This part closes the drive end of a 42 kg servo motor, holds its front bearing and bolts it to a machine. Distances run rearward from the mounting face.

- Machine: 196 mm square; pilot 180 j6, 4 mm high; four 14 mm holes at 45° on a 215 mm circle, for M12 bolts at 43 kN with 24 mm washers.
- Housing: begins at 25 mm; bore 180.5 H7, 8.5 mm deep; M8 threads at (±86, ±51) mm.
- Bearing: 85 mm outside, from 13 to 32 mm, loaded with 2.5 kN radially. A ring behind it, with four M5 threads at 45° on a 98 mm circle, is to be drawn forward against it.
- Shaft seal: 62 x 8 mm, ahead of the bearing, on a 45 mm shaft.
- Torque to the machine: 150 N m.
- Hose water must stay out.
- 3,000 a year.

Bolt pressure settles the corners. A boss 25 mm across carries the whole 24 mm washer, which presses it with 43,000 / 298 mm² = 144 MPa, below the 160 MPa at which A380 yields. The rest can be thin, so I die-cast it: a 4 mm web with eight ribs between hub and rim, and pockets round the bosses. At 3,000 a year the die costs less than milling this from plate.

Pilot, spigot, bearing seat and seal seat are turned. The M8 heads bear 19 mm below the mounting face and leave 6 mm to clamp. The head's bearing face may be only 12.3 mm across, round a 9 mm hole, so 10 kN would press 179 MPa and mark the casting. Tightened to 8 kN each, they press 143 MPa and hold 4 × 8 kN × 0.12 × 0.1 m = 384 N m by friction, against 150.

A groove in the spigot squeezes a 2 mm O-ring to 1.55 mm. The four M5 holes lead into the motor, so each has a flat 11 mm seat for a sealing washer.

The model, in CadQuery:

```python
"""Front flange. z = 0 lies on the mounting face and z points toward the shaft end, so the brief's distances are negative here."""

import math
import cadquery as cq

HALF = 98  # half the frame's width
STOCK = 0.6  # on the machined faces of the die castings
LEAD_IN = 0.8
CLEARANCE = {3: 3.4, 4: 4.5, 5: 5.5, 6: 6.6, 8: 9}
FLANGE_T, FLANGE_WALL = 25, 4
FLANGE_CORNER = [(HALF, 94, 12), (84, 94, 1), (84, HALF, 1.5)]
PILOT_D, PILOT_H, PILOT_INNER_R = 180, 4, 86.2  # j6
MOUNT_CIRCLE, MOUNT_HOLE = 215, 14
FLANGE_RIBS, FLANGE_RIB, FLANGE_HUB_R, FLANGE_BOSS_D = 8, 2.5, 46, 10.5
FLANGE_RECESS, FLANGE_FLOOR, SEAL_BOSS_R = 6.5, 3, 34
MOUNT_BOSS_R = 12.5  # carries an M12 8.8 at 43 kN on its ISO 7089 washer
FLANGE_SLOT = [(91.3, 1.2, 1.4), (95.3, 1.2, 1.4), (95.3, 42, 2), (82.3, 41, 1.5), (89.5, 22, 40)]
FLANGE_POCKETS = [[(45, 95), (81, 95), (81, 82), (57, 67), (44, 76)],  # round each mounting boss
                  [(84, 91), (90, 91), (95, 86), (95, 61), (82, 61)],
                  [(78.5, 58), (74, 48), (61, 62.5), (72, 70), (78.5, 66)]]
SPIGOT_D, SPIGOT_L, SPIGOT_INNER_R = 180.5, 8, 86.5  # k6, in the housing's H7 bore
RING_GROOVE_D, RING_GROOVE_W, RING_GROOVE_AT = 177.4, 2.7, 2.3  # for an O-ring 177 x 2
TIE_AT = (86, 51)
TIE_GRIP = 6
TIE_SEAT_D = 15
SEAL_D, SEAL_W, SEAL_LIP_D, SEAL_LIP_T = 62, 8, 56, 2  # DIN 3760
RETAINER_BORE = 76
RETAINER_CIRCLE = 98
RETAINER_SEAT_D, RETAINER_SEAT_DEPTH = 11, 7.5
FRONT_BEARING, FRONT_BEARING_Z = (45, 85, 19, 12), -32


def polar(r, angle):
    return r * math.cos(math.radians(angle)), r * math.sin(math.radians(angle))


def slope(angle):
    return math.tan(math.radians(angle))


def four(x, y):
    return [(x, y), (-x, y), (-x, -y), (x, -y)]


def diagonals(circle):
    return four(*polar(circle / 2, 45))


def mirrored(points, sx, sy):
    return [(sx * x, sy * y, *r) for x, y, *r in points][:: sx * sy]


def all_round(corner):
    """A whole outline from its upper right corner."""
    return [p for sx, sy in four(1, 1) for p in mirrored(corner, sx, sy)]


def outline(points):
    """A sketch through corners (x, y) or (x, y, radius)."""
    sketch = cq.Sketch().polygon([p[:2] for p in [*points, points[0]]])
    for x, y, *radius in points:
        if radius:
            sketch.vertices(cq.selectors.NearestToPointSelector((x, y, 0))).fillet(radius[0]).reset()
    return sketch


def turned(points):
    """A half section through corners (r, z), revolved about z."""
    return cq.Workplane("XZ").placeSketch(outline(points)).revolve(360, (0, 0, 0), (0, 1, 0))


def to_axis(points):
    """A half section that is closed along the axis."""
    return [(0, points[0][1]), *points, (0, points[-1][1])]


def drafted(sketch, z, height, angle, end_radius=0):
    """A sketch at level z drawn out by height along z, with sides that lean in by angle and the far edges rounded."""
    solids = []
    for face in sketch:
        start = face.outerWire()
        end = start.offset2D(-abs(height) * slope(angle))[0]
        solid = cq.Workplane(obj=cq.Solid.makeLoft(
            [start.translate(cq.Vector(0, 0, z)), end.translate(cq.Vector(0, 0, z + height))], True))
        if end_radius:
            solid = solid.faces(">Z" if height > 0 else "<Z").edges().fillet(end_radius)
        solids.append(solid.val())
    return cq.Workplane("XY").newObject(solids)


def spigot_line(face, way):
    """The spigot as (r, z), from its end back to the joint face at z = face; it points along way."""
    r, end = SPIGOT_D / 2, face + way * SPIGOT_L
    return [(r - LEAD_IN, end), (r, end - way * LEAD_IN), (r, face)]


def ring_groove(face, way):
    a, b = face + way * RING_GROOVE_AT, face + way * (RING_GROOVE_AT + RING_GROOVE_W)
    return turned([(RING_GROOVE_D / 2, a), (HALF, a), (HALF, b), (RING_GROOVE_D / 2, b)])


FLANGE_END = -FLANGE_T - SPIGOT_L
FRONT_SEAT_Z = FRONT_BEARING_Z + FRONT_BEARING[2]
PILOT_LINE = [(PILOT_D / 2 - LEAD_IN, PILOT_H), (PILOT_D / 2, PILOT_H - LEAD_IN), (PILOT_D / 2, 0)]
SEAL_LINE = [(SEAL_D / 2 + 0.4, 0), (SEAL_D / 2, -1), (SEAL_D / 2, -SEAL_W - 0.3), (SEAL_LIP_D / 2, -SEAL_W - 0.3)]
FRONT_SEAT_LINE = [(FRONT_BEARING[1] / 2 + 0.4, FLANGE_END), (FRONT_BEARING[1] / 2, FLANGE_END + 0.6), (FRONT_BEARING[1] / 2, FRONT_SEAT_Z),
                   (RETAINER_BORE / 2, FRONT_SEAT_Z), (RETAINER_BORE / 2, -SEAL_W - SEAL_LIP_T), (SEAL_LIP_D / 2, -SEAL_W - SEAL_LIP_T)]


def front_flange_casting():
    back, end, top = -FLANGE_T - STOCK, FLANGE_END - STOCK, PILOT_H + STOCK
    rim, seat, lip = PILOT_D / 2 + STOCK, FRONT_BEARING[1] / 2 - STOCK, SEAL_LIP_D / 2 - STOCK
    casting = (
        drafted(outline(all_round(FLANGE_CORNER)), back, FLANGE_T + 2 * STOCK, 1)
        .union(turned(to_axis([(rim + 0.2, 0), (rim, top)])))
        .cut(turned(to_axis([(SEAL_BOSS_R, 0, 1), (SEAL_BOSS_R + 0.5, -FLANGE_RECESS, 1.5),
                             (PILOT_INNER_R, -FLANGE_RECESS, 1.5), (PILOT_INNER_R + 0.8, top + 1)])))
        .union(turned(to_axis([(rim + 0.3, back), (rim, end)])))
    )

    bays = cq.Sketch().circle(SPIGOT_INNER_R).circle(FLANGE_HUB_R, mode="s")  # between hub, ribs and rim
    for i in range(FLANGE_RIBS // 2):  # each bar makes two opposite ribs
        bays.rect(2 * HALF, FLANGE_RIB, (i + 0.5) * 360 / FLANGE_RIBS, mode="s")
    bays.push(diagonals(RETAINER_CIRCLE)).circle(FLANGE_BOSS_D / 2, mode="s").reset()
    bays.clean().vertices().fillet(2).reset()
    casting = casting.cut(drafted(bays, end, -FLANGE_RECESS - FLANGE_WALL - end, 2, 1))

    casting = casting.cut(turned(to_axis([
        (seat, end), (seat - 0.7, FRONT_SEAT_Z - STOCK, 1), (RETAINER_BORE / 2 - STOCK, FRONT_SEAT_Z - STOCK),
        (RETAINER_BORE / 2 - 0.9, -SEAL_W - SEAL_LIP_T - STOCK, 1), (lip - 0.3, -SEAL_W - SEAL_LIP_T - STOCK), (lip, STOCK - SEAL_W),
        (SEAL_D / 2 - 1, STOCK - SEAL_W, 1), (SEAL_D / 2 - 0.5, 0)])))

    for slot in (FLANGE_SLOT, [(y, x, r) for x, y, r in FLANGE_SLOT[::-1]]):  # the rim is cored from both sides, its corners from the front
        for sx, sy in four(1, 1):
            for z, way in ((STOCK, -1), (back, 1)):
                casting = casting.cut(
                    drafted(outline(mirrored(slot, sx, sy)), z, way * (FLANGE_T - FLANGE_FLOOR) / 2 - 2.5, 2.5, 0.8))

    pockets = cq.Sketch()
    for pocket in FLANGE_POCKETS:
        for sx, sy in four(1, 1):
            corners = mirrored(pocket, sx, sy)
            pockets.polygon([*corners, corners[0]])
    pockets.push(diagonals(MOUNT_CIRCLE)).circle(MOUNT_BOSS_R, mode="s").reset()
    pockets.circle(rim + 0.6, mode="s").clean().vertices().fillet(1.8).reset()
    return casting.cut(drafted(pockets, STOCK, FLANGE_FLOOR - FLANGE_T - STOCK, 2, 0.8))


far = 2 * HALF
flange = (
    front_flange_casting()
    .intersect(turned([(SEAL_LINE[0][0], PILOT_H), *PILOT_LINE, (far, 0), (far, -FLANGE_T), *spigot_line(-FLANGE_T, -1)[::-1],
                       *FRONT_SEAT_LINE, *SEAL_LINE[::-1]]))  # all that is turned
    .cut(ring_groove(-FLANGE_T, -1))
    .pushPoints(diagonals(MOUNT_CIRCLE))
    .hole(MOUNT_HOLE)
    .pushPoints(four(*TIE_AT))
    .cboreHole(CLEARANCE[8], TIE_SEAT_D, FLANGE_T - TIE_GRIP)
    .pushPoints(diagonals(RETAINER_CIRCLE))
    .cboreHole(CLEARANCE[5], RETAINER_SEAT_D, RETAINER_SEAT_DEPTH)
)

result = flange
```
